This plate joins a robot arm to its lifting column, and brings the arm's lines in from the side. 300 a year.

Datum: centre of the underside, z up.

- Below: a column top 160 square, with M10 threads 20 deep at (±69, ±69) and 8 mm dowel holes at (−58, 0) and (0, −58).
- Above: the arm's round foot, 176 across, with a 70 mm spigot 2.5 long and eight M10 threads on a 158 circle, the first at 22.5 degrees. It shares the dowel at (−58, 0).
- The foot is fitted first. Plate and arm then go on the column as one, screwed from above.
- Seven lines, 3 to 6.5 across, come in from +x. Six turn up through the middle; the one of 3 leaves toward +y.
- A cable tray hangs on the +x side by M6 at y = ±55, z = 20; a socket on the +y side by M5 at x = ±14, z = 14.
- Tilting load 840 Nm. Height at most 35.

The two screw patterns set the size. The column's screws must be reached with the foot in place: at (±69, ±69) they lie 97.6 mm from the centre, so a 17.5 mm counterbore just clears the 88 mm radius of the foot. A plate 190 square leaves 17 mm outside them.

The foot's screws come from below, over the column's top, so their heads are sunk 11 mm. Under 840 Nm the most loaded pulls 4 x 840 / (8 x 0.158) = 2.7 kN.

Lines need height. One way for all seven would take about 23 mm with its lining. Two 18 mm ways, side by side at z = 17, leave 8 mm of steel below and 4 above in a 30 mm plate. They open into the 70 mm bore, which also centres the foot.

Bright S235 bar is flat enough for both faces, so only bore, corners and counterbores are milled.

The part in build123d (millimetres):

```python
"""Arm plate."""

from math import cos, radians, sin
from build123d import *

X, Y, Z = Vector(1, 0, 0), Vector(0, 1, 0), Vector(0, 0, 1)
CUT = Mode.SUBTRACT
SIDES = (1, -1)
PITCH = {3: 0.5, 4: 0.7, 5: 0.8, 6: 1, 8: 1.25, 10: 1.5, 12: 1.75, 16: 2}
CLEAR = {3: 3.4, 4: 4.5, 5: 5.5, 6: 6.6, 8: 9, 10: 11}
SINK = {3: 6.2, 4: 8, 5: 9.5, 6: 11, 8: 14.5, 10: 17.5}
PLATE_FOOT = 1170
ARM_PLATE = 190
ARM_PLATE_THICK = 30
FOOT_CIRCLE = 158
FOOT_BORE = 70
FOOT_PIN, PLATE_PIN, PLATE_SCREWS, PLATE_SINK = (-58, 0), (0, -58), 138, 11
CABLE_WAY, CABLE_WAY_Y, CABLE_WAY_Z, SERVICE_WAY_Z = 18, 13.2, 17, 24
HOOD_FOOT = 1176
TRAY_SCREW_Y = 55
SERVICE_LIFT = 2
SERVICE_SCREWS = [(x, 12) for x in (-14, 14)]


def circle_of(diameter, count, z=0, start=0):
    return [Vector(diameter / 2 * cos(radians(start + 360 * k / count)), diameter / 2 * sin(radians(start + 360 * k / count)), z) for k in range(count)]


def grid_of(long, wide, z=0):
    return [Vector(i * long / 2, j * wide / 2, z) for i in SIDES for j in SIDES]


def facing(points, way):
    return [Plane(Vector(p), z_dir=way).location for p in points]


def rod(points, diameter, long, way=Z, mode=Mode.ADD):
    with Locations(*facing(points, way)):
        Cylinder(diameter / 2, long, align=(Align.CENTER, Align.CENTER, Align.MIN), mode=mode)


def disc(diameter, z0, z1, mode=Mode.ADD):
    rod([(0, 0, z0)], diameter, z1 - z0, mode=mode)


def drill(points, diameter, deep, way=Z):
    """Holes from points on a face that looks along way."""
    rod(points, diameter, deep, -Vector(way), CUT)


def tap(points, size, deep, way=Z):
    """Blind threads, with the core hole three pitches deeper."""
    drill(points, size, deep, way)
    drill(points, round(size - PITCH[size], 1), deep + 3 * PITCH[size], way)


def oblong(long, wide, radius=0, plane=Plane.XY, at=((0, 0),)):
    with BuildSketch(plane) as sketch:
        with Locations(*at):
            RectangleRounded(long, wide, radius) if radius else Rectangle(long, wide)
    return sketch.sketch


def foot_screws(z):
    return circle_of(FOOT_CIRCLE, 8, z, 22.5)


def plate_screws(z):
    """They hold the whole arm on the column; the arm's first joint is turned until a straight driver passes its housing."""
    return grid_of(PLATE_SCREWS, PLATE_SCREWS, z)


half = ARM_PLATE / 2
with BuildPart() as part:
    extrude(oblong(ARM_PLATE, ARM_PLATE, 4), ARM_PLATE_THICK)
    disc(FOOT_BORE, 0, ARM_PLATE_THICK, CUT)
    for spots, way in ((foot_screws(0), -Z), (plate_screws(ARM_PLATE_THICK), Z)):
        drill(spots, CLEAR[10], ARM_PLATE_THICK, way)
        drill(spots, SINK[10], PLATE_SINK, way)
    drill([(*pin, ARM_PLATE_THICK) for pin in (FOOT_PIN, PLATE_PIN)], 8, ARM_PLATE_THICK)
    drill([(half, k * CABLE_WAY_Y, CABLE_WAY_Z) for k in SIDES], CABLE_WAY, half - 20, X)
    drill([(0, half, SERVICE_WAY_Z)], 8, half - 20, Y)
    tap([(half, k * TRAY_SCREW_Y, HOOD_FOOT + 14 - PLATE_FOOT) for k in SIDES], 6, 15, X)
    tap([(x, half, z + SERVICE_LIFT) for x, z in SERVICE_SCREWS], 5, 12, Y)

result = part.part
```
